The wearer of a prosthetic hand changes its program by pressing this button on the back of the hand, often without looking and sometimes in the rain. It is glued into an oval recess of 18.2 x 25.2 mm, whose flat floor has a 10 mm round opening in the centre. The cover is curved, so the recess is about 1 mm deep near the middle but runs out toward the index finger's knuckle, where the cover lies up to 0.6 mm below the floor's plane; the switch to be pressed stands under that opening, its top 2 mm below the floor. 200 are needed a year, and water must not get past it.

A separate cap would need a gap round it, and the gap would leak. One membrane in EPDM closes the opening and moves by bending, so the glued rim is the only joint to seal.

The oval is 18 x 25 mm and 0.9 mm thick, nearly flush where the recess is deepest. It leaves a glued rim at least 4 mm wide round the opening. Where the recess runs out, only about 2.5 mm of that rim finds the floor, and left flat its edge would stand free. There the rubber must be bent down and glued to the cover right to its edge, with a bead of glue along it, since the edge stands 0.9 mm proud and could be caught and peeled. Over the opening the rubber is free to give.

A pip 3 mm across and 1.7 mm long reaches down to the switch and stops 0.3 mm short of it, so that small errors of height in the parts and a light touch do not hold it pressed; glue under the rim only widens this gap. On top, a ring 0.35 mm high lies just outside the opening, with six rays round it, and leads a fingertip to the middle. Compression moulding gives all of this in one pressing.

The part in build123d (millimetres):

```python
"""Button. An oval membrane with a raised ring and rays; z = 0 on its glued face, the pip below presses the switch."""

from build123d import *

BUTTON_SIZE = (18, 25)
BUTTON_FLOOR = -26
BUTTON_T = 0.9
BUTTON_RING_D = 11.5
BUTTON_RAYS = (30, 90, 150, 210, 270, 330)
BOARD_Y = -21.3
BOARD_T = 0.8
Z = (0, 0, 1)
HANGING = (Align.CENTER, Align.CENTER, Align.MAX)


def upright(face, z0, z1, mode=Mode.ADD, at=Location()):
    """Extrudes an (x, y) outline from z0 to z1."""
    extrude(at * Pos(0, 0, z0) * face, z1 - z0, dir=way(at, Z), mode=mode)


def way(place, direction):
    return tuple((place * Pos(*direction)).position - place.position)


def button_outline(more=0):
    with BuildSketch() as oval_button:
        Ellipse(BUTTON_SIZE[0] / 2 + more, BUTTON_SIZE[1] / 2 + more)
    return oval_button.face()


SWITCH_H = 1.9

with BuildPart() as button:
    upright(button_outline(), 0, BUTTON_T)
    with BuildSketch(Plane.XY.offset(BUTTON_T)):
        for angle in BUTTON_RAYS:
            with Locations(Rot(0, 0, angle) * Pos(BUTTON_RING_D / 2 + 3, 0)):
                Rectangle(6.4, 0.9)
        add(button_outline(-1), mode=Mode.INTERSECT)
        Circle(BUTTON_RING_D / 2 + 0.5)
        Circle(BUTTON_RING_D / 2 - 0.5, mode=Mode.SUBTRACT)
    extrude(amount=0.35)
    Cylinder(1.5, BOARD_Y - BOARD_T - SWITCH_H - 0.3 - BUTTON_FLOOR, align=HANGING)

result = button.part
```
